Each front leg of a vertical-landing drone must pass its landing load into the wing's carbon spar sleeve, because the foam around it is too weak. Take the centre of the leg socket's shoulder as the datum. The socket is a metal sleeve 14 mm in diameter that reaches 20 mm up from there, and the leg leans 10° forward toward the ground. The spar sleeve, also 14 mm in diameter, runs across the aircraft 30 mm aft of the datum and 17.5 mm above it. The wing stub ends 21 mm outboard of the leg, and its flat underside is 1 mm above the datum. A hard landing puts 157 N upward on the foot, 71 mm ahead of the spar sleeve. We need 1,200 a year.

The landing load turns the mount about the spar sleeve with 157 x 71 = 11.1 N m. At 1,200 a year a moulding tool pays, and glass-filled nylon gives a stiff piece that bonds to both tubes.

A cup, 20 mm outside and 20.5 mm deep, takes the leg's socket. Its bore tapers slightly, so that the slide draws. An eye of 14.1 mm bore and 18 mm width surrounds the spar sleeve. Its bond area is about 790 mm², so the torque causes some 2 MPa of shear in the glue.

Between cup and eye run two 3 mm flanges, 13.5 mm apart, with a 3 mm web. Near the eye each flange carries about 9,600 / 13.5 = 710 N on 54 mm², or 13 MPa. The foot under the eye reaches down to the stub's underside. A slot through it keeps the walls round the slot near 2.5 mm. By itself, though, the slot would leave a lump 5.9 mm thick between the bore and each of its ends, which would cool last and might sink or hold a void. So a 2 mm hole runs through each lump, parallel to the bore, 7 mm below the bore's axis and 7 mm ahead of it or behind it. That leaves at least 1.6 mm round each hole, at its mouths, and no spot in the foot over 4.5 mm. The thickest is where the web joins it.

CAD program (CadQuery, mm):

```python
"""Leg mount. A cup for the leg's socket along z, tied by a web and two flanges to an eye that is bonded round the main spar's sleeve."""

import math

import cadquery as cq

BOND = 0.1  # glue line
WING_Z = 237
SPARS = [(70, 16.5, 12, 60, 900), (180, 9.2, 10, 79, 530)]  # y, z, diameter, inner end, length
TUBE_WALL = 1
LEG_AT = (168, 40)
LEG_BOSS_D = 20
LEG_BOSS_Z = -1
LEG_RAKE = 10  # the front feet stand under the leading edge, 18 degrees ahead of the centre of gravity
MOUNT_W, MOUNT_EYE, MOUNT_WEB = 18, 20, 3  # ties a front leg to the main spar's sleeve
CORE_D, CORE_AT = 2, 7  # holes that thin the mount's foot; each lies so far below the eye's axis, and as far ahead of it or behind it
SOCKET_D = 14
SOCKET_DEEP = 20.5
DRAFT = 0.6
RAKE = math.radians(LEG_RAKE)
LEG_UP = (0, math.sin(RAKE), math.cos(RAKE))

SIDES = (1, -1)

(y, z, d, *_), high = SPARS[0], SOCKET_DEEP + 1.5
leg = cq.Plane((*LEG_AT, WING_Z + LEG_BOSS_Z), (1, 0, 0), LEG_UP)
eye = leg.toLocalCoords(cq.Vector(LEG_AT[0], y, WING_Z + z))
level = cq.Plane((0, eye.y, eye.z), (0, math.cos(RAKE), math.sin(RAKE)), (1, 0, 0))

r = MOUNT_EYE / 2
reach = eye.y - 1
foot = (
    cq.Workplane(level)
    .moveTo(-r, -z)
    .lineTo(r, -z)
    .lineTo(r, 0)
    .threePointArc((0, r), (-r, 0))
    .close()
    .extrude(MOUNT_W / 2, taper=DRAFT)
)
flanges = (
    cq.Workplane(level)
    .pushPoints([(-reach / 2, up) for up in (MOUNT_WEB - z, 0)])
    .rect(reach, MOUNT_WEB)
    .extrude(MOUNT_W / 2, taper=DRAFT)
)
holes = (
    cq.Workplane(level)
    .circle(d / 2 + TUBE_WALL + BOND / 2)
    .moveTo(0, 4.6 - z)
    .slot2D(MOUNT_EYE - 5, 4.4)
    .pushPoints([(s * CORE_AT, -CORE_AT) for s in SIDES])
    .circle(CORE_D / 2)  # between the bore and each end of the slot
    .extrude(MOUNT_W / 2, taper=-DRAFT)
)
web = (
    cq.Workplane(level)
    .moveTo(1 - r - (eye.y - r) / 2, (MOUNT_WEB - z) / 2)
    .rect(eye.y - r, z - MOUNT_WEB)
    .extrude(MOUNT_WEB / 2)
)
boss = (
    cq.Workplane("XZ")
    .polyline([(0, 0), (LEG_BOSS_D / 2, 0), (LEG_BOSS_D / 2, high), (0, high + 1)])
    .close()
    .revolve()
)
socket = cq.Workplane(obj=cq.Solid.makeCone(SOCKET_D / 2 + 0.25, SOCKET_D / 2 + 0.05, SOCKET_DEEP))

result = (
    foot.union(flanges)
    .cut(holes)
    .union(web)
    .mirror("YZ", union=True)
    .union(boss)
    .cut(socket)
)
```
